Design the intermediate gear of a three-gear train in a robot's wrist. All gears are module 2 with 20° pressure angle. The driver has 22 teeth and lies 44 mm from this gear's axis; the driven wheel has 32 teeth and lies 54 mm away on the opposite side. This gear turns on a fixed, hardened 16 mm pin between two hardened thrust faces 24 mm apart, the lower 28 mm across and the upper 27. Its neighbours' teeth are 20 mm wide and start 3 mm above the lower face. It runs in oil at up to 5,250 rpm, both ways, with 520 N on a tooth at peak. Sixty are needed each year.

The centre distances leave 22 teeth, 44 mm at the pitch circle. The teeth are 20 mm wide to match their mates. Bending is then about 520 / (20 × 2 × 0.33) = 39 MPa, so wear and the reversing load decide the steel, not strength. I use 16MnCr5, hobbed and then case-hardened, with the bore ground. The flanks stay as hobbed, which costs some noise.

At 5,250 rpm a plain bore is a risk, so a drawn needle bearing, 16 × 22 × 16, is pressed into a 21.97 mm bore. That leaves 8.5 mm of metal under the tooth roots. No keyway is needed, since the gear only passes torque on.

Hubs of 27 mm stand out 2.9 mm below and 0.9 mm above. They bring the teeth level with their mates, run on the thrust faces and leave 0.2 mm of end play in all.

CAD program (CadQuery, mm):

```python
"""Idler."""

import math
import cadquery as cq

TIGHT = 0.03
END_PLAY = 0.1
MODULE, FACE_W, BACKLASH = 2, 20, 0.15
PINION_Z = 22
CHAMBER_FLOOR = -86
HAND_GEAR_Y = 95
IDLER_RACE = (16, 24)
IDLER_COLLAR = (28, 6)
IDLER_WASHER = (8.4, 27, 4)


def polar(radius, degrees):
    return (radius * math.cos(math.radians(degrees)), radius * math.sin(math.radians(degrees)))


IDLER_TOP = IDLER_COLLAR[1] + IDLER_RACE[1]


def teeth(module, count):
    """An involute gear's outline, 20 degrees, with a tooth on +x."""
    pitch = module * count / 2
    base, tip, root = pitch * math.cos(math.radians(20)), pitch + module, pitch - 1.25 * module
    involute = lambda r: math.degrees(math.tan(a := math.acos(min(base / r, 1))) - a)
    half = lambda r: math.degrees((math.pi * module / 2 - BACKLASH) / (2 * pitch)) + involute(pitch) - involute(r)
    start = max(base, root)
    flank = [start + (tip - start) * k / 4 for k in range(5)]
    sketch = cq.Workplane("XY").moveTo(*polar(root, -half(start)))
    for k in range(count):
        at, after = k * 360 / count, (k + 1) * 360 / count
        if root < base:
            sketch = sketch.lineTo(*polar(base, at - half(base)))
        sketch = (
            sketch.spline([polar(r, at - half(r)) for r in flank[1:]], includeCurrent=True)
            .threePointArc(polar(tip, at), polar(tip, at + half(tip)))
            .spline([polar(r, at + half(r)) for r in flank[-2::-1]], includeCurrent=True)
        )
        if root < base:
            sketch = sketch.lineTo(*polar(root, at + half(base)))
        sketch = sketch.threePointArc(polar(root, (at + after) / 2), polar(root, after - half(start)))
    return sketch.close()


bore = 22 - TIGHT
low = -(HAND_GEAR_Y + CHAMBER_FLOOR - IDLER_COLLAR[1] - END_PLAY)
high = IDLER_TOP - HAND_GEAR_Y - CHAMBER_FLOOR - END_PLAY

hubs = cq.Workplane("XY", origin=(0, 0, low)).circle(IDLER_WASHER[1] / 2).extrude(high - low)

result = (
    teeth(MODULE, PINION_Z)
    .extrude(FACE_W)
    .union(hubs)
    .faces(">Z")
    .workplane(origin=(0, 0, 0))
    .hole(bore)
    .faces("<Z or >Z")
    .edges(cq.selectors.RadiusNthSelector(0))
    .chamfer(0.4)
)
```
